A spool guards both lines of a travel motor, so it works alike either way. Datum: the middle of its 30 mm bore in the valve body; positions hold on both sides.

- An 8 mm wide brake way opens at the middle. Galleries to the motor run from 19 to 37 mm, those from the hoses from 42 to 58 mm.
- Stroke ±8 mm. The brake must be fed after 2 mm, and the return metered from 3.5 mm.
- Supply oil, 200 L/min, goes through the spool from hose to motor gallery, past a check poppet guided in an 18 mm bore from 10 mm outwards. Its seat screws into the spool's end, M24 × 1.5; the seat's head must end at 74 mm and is 2 mm thick.
- A bought shuttle, 8 × 20 mm, sits in the middle and feeds the brake.

Pressure is 34 MPa, and the spool must not stick. 1,500 a year.

Sharp edges that last and a fine fit decide this part: case-hardening steel 16MnCr5, each half turned and bored alike, hardened except at the threads, and ground to 29.97 mm, which leaves 0.03 mm of play. It is 144 mm long.

The edges follow from the body. A feed groove from 6 mm reaches the brake way after 2 mm. The 25 mm neck ends at 35 mm; two notches on each side, 8 mm wide and 2.3 mm deep, run on to 38.5 mm and so open the return after 3.5 mm. The neck's full edge follows at 7 mm. Between neck and poppet bore 3.5 mm of wall is left.

Six 8 mm holes let the supply in. At full stroke about 40 mm² of each is still open, for 14 m/s. Four 9 mm holes lead it out to the motor. Three shallow grooves on each end land even the pressure round it, so that the spool isn't pressed against its bore.

CAD program (FreeCAD, mm):

```python
"""Counterbalance spool."""

import FreeCAD as App
import Part
from FreeCAD import Vector

M24F = (24, 1.5)
SPOOL_D = 30
SPOOL_END = 72
SPOOL_NECK, SPOOL_FEED, BALANCING = (14, 35, 25), (6, 9, 28), [(x, x + 1.5, 29.2) for x in (44, 60, 65)]  # grooves: from, to, diameter
METER_X, METER_NOTCH, SHUTTLE_D = 34.5, (8, 2.3), 8
CHECK_D = 18
CHECK_FLOOR = 10

SPOOL_THREAD = (14.5, 30)
SPOOL_HOLES = ((30, 9, 4), (52, 8, 6))  # out of the check valve, and into it: place, diameter, how many

# one half of the spool, from its middle to the end
spool = Part.makeCylinder((SPOOL_D - 0.03) / 2, SPOOL_END)
spool = spool.makeChamfer(0.5, [e for e in spool.Edges if e.CenterOfMass.z > SPOOL_END - 0.1])

for z0, z1, d in (SPOOL_FEED, SPOOL_NECK, *BALANCING):
    groove = Part.makeCylinder(SPOOL_D, z1 - z0, Vector(0, 0, z0))
    spool = spool.cut(groove.cut(Part.makeCylinder(d / 2, z1 - z0, Vector(0, 0, z0))))

notch_d, notch_depth = METER_NOTCH
for side in (1, -1):
    floor = Vector(side * (SPOOL_D / 2 - notch_depth), 0, METER_X)
    spool = spool.cut(Part.makeCylinder(notch_d / 2, notch_depth, floor, Vector(side, 0, 0)))

# stepped bore from the end: diameter, depth
for d, depth in (
    (M24F[0], SPOOL_THREAD[0]),
    (M24F[0] - M24F[1], SPOOL_THREAD[1]),
    (CHECK_D, SPOOL_END - CHECK_FLOOR),
    (SHUTTLE_D, SPOOL_END),
):
    spool = spool.cut(Part.makeCylinder(d / 2, depth, Vector(0, 0, SPOOL_END - depth)))

for z, d, count in SPOOL_HOLES:
    hole = Part.makeCylinder(d / 2, SPOOL_D, Vector(0, 0, z), Vector(1, 0, 0))
    for k in range(count):
        spool = spool.cut(hole.rotated(Vector(0, 0, 0), Vector(0, 0, 1), (180 + 360 * k) / count))

# from the feed groove to the shuttle's outlet
outlet = Part.makeCylinder(2 / 2, 20, Vector(0, 2.5, 1.5), Vector(0, SPOOL_D / 2 - 2.5, 7.8 - 1.5))
spool = spool.cut(outlet)

result = spool.fuse(spool.mirror(Vector(0, 0, 0), Vector(0, 0, 1))).removeSplitter()
Part.show(result)
```
